A robot hand's thumb swings across the palm on this part, which also carries the thumb's own actuator. 50 a year.

Datum: the upright swing axis at wrist height, x toward the thumb, y toward the back of the hand, z up. Sizes in mm.

- Swing: a 3 mm pin held in two palm lugs, with 16.75 between their faces (z = 9.75 to 26.5). Travel 88°.
- The swing actuator's eye, 6 thick with a 3.1 mm bore, sits at (9.1, −10.3, 16.5), its bore upright. It pulls up to 18 N.
- The thumb actuator's rear lug, 5 thick and 2.8 in radius, sits at (20.8, −2.3, 42), its 3.1 mm bore along y, for a 3 mm pin. Its lead must pass below it. The force is up to 18 N, and is nearly level when the thumb is open (17 N sideways).
- The thumb turns on a 3 mm pin along y at (26.8, −2.3, 14.2). The pin is fixed in the thumb, whose slot is 7 wide.

Four pivots in two directions have to stay in place while 18 N pulls on them. I make the bracket in one piece, printed in PETG on its back, so that the layers run along the upright post. The pin bores are reamed afterwards.

The hub is 16.25 mm high and leaves 0.25 mm at each lug. Two ears hold the swing actuator's eye in a 6.5 mm slot. An M3 screw forms its thread in both, so it can't squeeze the eye.

The post is 10 × 5.6 mm, with a 5.6 mm slot for the thumb actuator's lug. The slot runs down to z = 28, and the lead passes through it. That leaves two cheeks of 2.2 mm. With the thumb open they bear 17 × 14/23 = 10 MPa at the slot's foot, which is acceptable along the layers.

A 6.5 mm arm carries the thumb's pin in a free 3.1 mm bore, with 0.25 mm of play each side.

CAD program (CadQuery, mm):

```python
"""Thumb bracket.

The swing axis stands at x = 25.7, y = 4.3 here, not at the origin; the axes' directions and z = 0 are the brief's.
The cross servo is the swing actuator.
"""

import cadquery as cq

TIGHT, FREE = 2.97, 3.1  # reamed: a press fit in both cheeks of a fork, free in a tongue
LEAD_IN = 0.3
SIDE_PLAY = 0.25
M3_PILOT = 2.5
PIN_MOUTH = 4.4  # the countersink round the pins on the palm side
LUG_R = 2.8
LUG_SLOT, EYE_SLOT, EYE_SWEEP_R = 5.6, 6.5, 4.3
EAR_R = 3  # round every axle screw
SWING = (25.7, 4.3)
CROSS_EYE = (34.8, -6)
CROSS_Z = 16.5
SWING_HUB_R = 4.2
SWING_LUGS = [(6.5, 9.75), (26.5, 29.5)]
YOKE_Z = (SWING_LUGS[0][1] + SIDE_PLAY, SWING_LUGS[1][0] - SIDE_PLAY)
YOKE_TOP, YOKE_FRONT = 23.5, -2
CROSS_FORK_Z = (YOKE_Z[0], 25)
THUMB_Y = 2
FLEX = (52.5, 14.2)
THUMB_REAR = (46.5, 42)
POST_X, POST_T, POST_SLOT_FOOT, POST_EDGE = (41.6, 47.2), 10, 28, 0.4
ARM_T = 6.5


def block(x, y, z):
    """A box between limits."""
    return cq.Workplane("XY", origin=(x[0], y[0], z[0])).box(x[1] - x[0], y[1] - y[0], z[1] - z[0], centered=False)


def about(centre, width):
    return centre - width / 2, centre + width / 2


def drill(body, plane, at, d, depth, mouth=None):
    """Cuts a bore, with a lead-in chamfer at its mouth."""
    start = cq.Workplane(plane, origin=at)
    return body.copyWorkplane(start).cskHole(d, mouth or d + 2 * LEAD_IN, 90, depth)


def round_end(plane, at, radius, width):
    """The round end of a tongue, chamfered to enter its fork."""
    return cq.Workplane(plane, origin=at).cylinder(width, radius).edges("%CIRCLE").chamfer(LEAD_IN)


def through(body, pivot, thickness, d, mouth=None):
    """A bore through a thumb piece, from its palm side."""
    return drill(body, "XZ", (pivot[0], THUMB_Y - thickness / 2, pivot[1]), d, thickness, mouth)


back, ear_left, head = THUMB_Y + POST_T / 2, CROSS_EYE[0] - EAR_R, THUMB_REAR[1] + LUG_R

# post with the fork for the thumb servo; its lead passes under the lug
bracket = (
    cq.Workplane("XZ", origin=(0, back, 0))
    .polyline([
        (POST_X[0], YOKE_Z[0]),
        (POST_X[1], YOKE_Z[0]),
        (POST_X[1], head - 9),
        (THUMB_REAR[0] + LUG_R, head - 7.5),
        (THUMB_REAR[0] + LUG_R, head),
        (POST_X[0] + 1.3, head),
        (POST_X[0], head - 1.6),
    ])
    .close()
    .extrude(POST_T)
    .edges("|Y and >X and >Z")
    .fillet(LUG_R)
    .faces("<Y")
    .edges()
    .chamfer(POST_EDGE)
    .cut(block((POST_X[0], FLEX[0]), about(THUMB_Y, LUG_SLOT), (POST_SLOT_FOOT, head)))
)

# hub and yoke
hub = round_end("XY", (*SWING, sum(YOKE_Z) / 2), SWING_HUB_R, YOKE_Z[1] - YOKE_Z[0])
yoke = (
    cq.Workplane("XY", origin=(0, 0, YOKE_Z[0]))
    .polyline([
        (SWING[0] - 2, SWING[1] - 3),
        (ear_left, YOKE_FRONT),
        (POST_X[0], YOKE_FRONT),
        (POST_X[0], back),
        (SWING[0] + 6, back),
        (SWING[0], SWING[1] + 3.8),
    ])
    .close()
    .extrude(YOKE_TOP - YOKE_Z[0])
)
bracket = bracket.union(hub).union(yoke)

# ears for the cross servo's eye
ear_depth = YOKE_FRONT - CROSS_EYE[1]
ears = (
    cq.Workplane("XY", origin=(*CROSS_EYE, CROSS_FORK_Z[0]))
    .moveTo(EAR_R, ear_depth)
    .lineTo(EAR_R, 0)
    .threePointArc((0, -EAR_R), (-EAR_R, 0))
    .lineTo(-EAR_R, ear_depth)
    .close()
    .extrude(CROSS_FORK_Z[1] - CROSS_FORK_Z[0])
)
eye_sweep = cq.Workplane("XY", origin=(*CROSS_EYE, CROSS_Z)).cylinder(EYE_SLOT, EYE_SWEEP_R)
eye_gap = block(about(CROSS_EYE[0], 2 * EAR_R), (CROSS_EYE[1], YOKE_FRONT), about(CROSS_Z, EYE_SLOT))
bracket = bracket.union(ears).cut(eye_sweep).cut(eye_gap)

# arm for the flexion pin
arm_r = FLEX[1] - YOKE_Z[0]
arm = block((POST_X[1], FLEX[0]), about(THUMB_Y, ARM_T), about(FLEX[1], 2 * arm_r))
bracket = bracket.union(arm).union(round_end("XZ", (FLEX[0], THUMB_Y, FLEX[1]), arm_r, ARM_T))

bracket = drill(bracket, "YX", (*SWING, YOKE_Z[0]), FREE, YOKE_Z[1] - YOKE_Z[0])
bracket = drill(bracket, "YX", (*CROSS_EYE, CROSS_FORK_Z[0]), M3_PILOT, CROSS_FORK_Z[1] - CROSS_FORK_Z[0])
bracket = through(bracket, THUMB_REAR, POST_T, TIGHT, PIN_MOUTH - 0.6)
bracket = through(bracket, FLEX, ARM_T, FREE)

result = bracket
```
